The hollow shaft of a stepper push rod carries the rotor outside and a plastic nut inside, while a 6.35 mm lead screw slides through it. From its front end, bearings of 10 mm bore sit at 0 to 6 and 27 to 33 mm, toothed steel cores of 13 mm bore, each with a key 3.5 mm wide that reaches in to 5.8 mm from the axis, and a magnet between them at 6.5 to 25.5 mm, the nut at 6.5 to 21.5 mm, and an encoder hub of 10 mm bore, with a set screw at 38.4 mm, at 33 to 41 mm; the screw's 7.6 mm head dips 5.5 mm into the front. The nut passes up to 600 N and 0.43 N m, the cores must sit at a fixed angle to each other and run true in a 0.06 mm air gap, and 5,000 are needed a year.

Everything here has to run true to the journals, so I turn journals, core seat and bore in one chucking, from free-cutting brass. The journals are 10.01 mm for a press in the bearings. The seat is 13 mm, with a 14.6 mm collar behind it that the cores are pressed against.

The front bore is 8.4 mm, which clears the screw's head by 0.4 mm a side and gives the nut its wall. Behind the nut it narrows to 7 mm. The nut is moulded in place: two grooves of 9.8 mm hold it lengthwise, and even if one took all 600 N its 20 mm² edge would press with 30 MPa. Four slots, 3 x 7 mm, take the torque, and the plastic enters through one of them.

A 3.5 mm keyway sets the cores' angle. The tail is 9.97 mm, to slip into the hub, with a short flat so that the set screw's mark can't jam it.

The model, in FreeCAD:

```python
"""Rotor sleeve. z = 0 is its front end, and it runs back toward -Z.

The stations from which its lengths are worked out are measured from the motor's mounting face, and are negative behind it.
"""

import FreeCAD as App
import Part
from FreeCAD import Vector

FRONT_L = 8.5
EDGE = 0.3  # usual lead-in and edge break
SHEET = 0.5
STATOR_SHEETS = 44
CORE_SHEETS = 17
MAGNET_T = 2
BEARING_W = 6
JOURNAL_D, SEAT_D, SLEEVE_COLLAR_D, SLEEVE_COLLAR_L, SHOULDER_L = 10.01, 13, 14.6, 1, 0.5
KEYWAY_W = 3.5
KEYWAY_FLOOR = 5.7
SLEEVE_TAIL_D, SLEEVE_TAIL_L, SLEEVE_TAIL_FLAT, SLEEVE_BORE = 9.97, 8, 4.7, 7
NUT_D, NUT_L, KEY_W, KEY_L, GATE_FLAT = 8.4, 15, 3, 7, 6.2
ANCHOR_D, ANCHOR_W, ANCHOR_AT = 9.8, 1.5, 6  # two rings of the nut lie in grooves, and its shrinkage draws them onto the brass between
SET_SCREW_AT = 5.4
STACK_L, CORE_L = STATOR_SHEETS * SHEET, CORE_SHEETS * SHEET
STACK_FRONT = -FRONT_L
STACK_BACK = STACK_FRONT - STACK_L
MIDDLE = (STACK_FRONT + STACK_BACK) / 2
CORE_FRONT, CORE_BACK = MIDDLE + MAGNET_T / 2 + CORE_L, MIDDLE - MAGNET_T / 2 - CORE_L
SLEEVE_FRONT = CORE_FRONT + SHOULDER_L + BEARING_W
REAR_BEARING = CORE_BACK - SLEEVE_COLLAR_L - SHOULDER_L - BEARING_W  # its back face
HUB_FRONT = REAR_BEARING
SLEEVE_BACK = HUB_FRONT - SLEEVE_TAIL_L
NUT_FRONT = CORE_FRONT - SLEEVE_FRONT  # along the sleeve
KEY_AT = NUT_FRONT - NUT_L / 2


def half_section(*points):
    """(radius, z) points, to be revolved about Z."""
    corners = [Vector(r, 0, z) for r, z in points]
    return Part.Face(Part.makePolygon(corners + corners[:1]))


def sleeve_outside():
    """(radius, z) from the front end back: journal, core seat, collar, shoulder, journal, hub seat."""
    journal, seat, collar, tail = JOURNAL_D / 2, SEAT_D / 2, SLEEVE_COLLAR_D / 2, SLEEVE_TAIL_D / 2
    cores, bearing, hub, end = (s - SLEEVE_FRONT for s in (CORE_BACK, REAR_BEARING + BEARING_W, HUB_FRONT, SLEEVE_BACK))
    return [(journal - EDGE, 0), (journal, -EDGE), (journal, -BEARING_W), (seat - EDGE, -BEARING_W), (seat, -BEARING_W - EDGE), (seat, cores),
            (collar, cores), (collar, cores - SLEEVE_COLLAR_L), (seat, cores - SLEEVE_COLLAR_L), (seat, bearing), (journal, bearing),
            (journal, hub), (tail, hub - EDGE), (tail, end + EDGE), (tail - EDGE, end)]


def key_slots():
    r, y = KEY_W / 2, -SEAT_D
    top, bottom = KEY_AT + KEY_L / 2, KEY_AT - KEY_L / 2
    a, b = Vector(r, y, bottom + r), Vector(r, y, top - r)
    c, d = Vector(-r, y, top - r), Vector(-r, y, bottom + r)
    outline = Part.Wire([
        Part.LineSegment(a, b).toShape(),
        Part.Arc(b, Vector(0, y, top), c).toShape(),
        Part.LineSegment(c, d).toShape(),
        Part.Arc(d, Vector(0, y, bottom), a).toShape(),
    ])
    slot = Part.Face(outline).extrude(Vector(0, 2 * SEAT_D, 0))
    return slot.fuse(slot.rotated(Vector(0, 0, 0), Vector(0, 0, 1), 90))


ANCHORS = [KEY_AT + side * ANCHOR_AT for side in (1, -1)]


def anchor_rings():
    return [Part.makeCylinder(ANCHOR_D / 2, ANCHOR_W, Vector(0, 0, z - ANCHOR_W / 2)) for z in ANCHORS]


def keyway():
    length = SLEEVE_FRONT - SLEEVE_BACK
    return Part.makeBox(KEYWAY_W, SEAT_D, length, Vector(-KEYWAY_W / 2, KEYWAY_FLOOR, -length))


end, step = SLEEVE_BACK - SLEEVE_FRONT, NUT_FRONT - NUT_L
section = half_section(*sleeve_outside(), (SLEEVE_BORE / 2, end), (SLEEVE_BORE / 2, step), (NUT_D / 2, step), (NUT_D / 2, -EDGE),
                       (NUT_D / 2 + EDGE / 2, 0))
sleeve = section.revolve(Vector(0, 0, 0), Vector(0, 0, 1), 360)

# grooves take the nut's thrust, and slots its torque
for ring in anchor_rings():
    sleeve = sleeve.cut(ring)
sleeve = sleeve.cut(key_slots())

# keyway for the cores, flat for the hub's set screw
sleeve = sleeve.cut(keyway())
set_screw_z = HUB_FRONT - SLEEVE_FRONT - SET_SCREW_AT
sleeve = sleeve.cut(Part.makeBox(SEAT_D, SEAT_D, KEY_W, Vector(-SEAT_D / 2, SLEEVE_TAIL_FLAT, set_screw_z - KEY_W / 2)))

# a shallow flat keeps the nut's gate scar clear of the cores
sleeve = sleeve.cut(Part.makeBox(SEAT_D, SEAT_D, KEY_L + 2, Vector(GATE_FLAT, -SEAT_D / 2, KEY_AT - (KEY_L + 2) / 2)))

result = sleeve.removeSplitter()
Part.show(result)
```
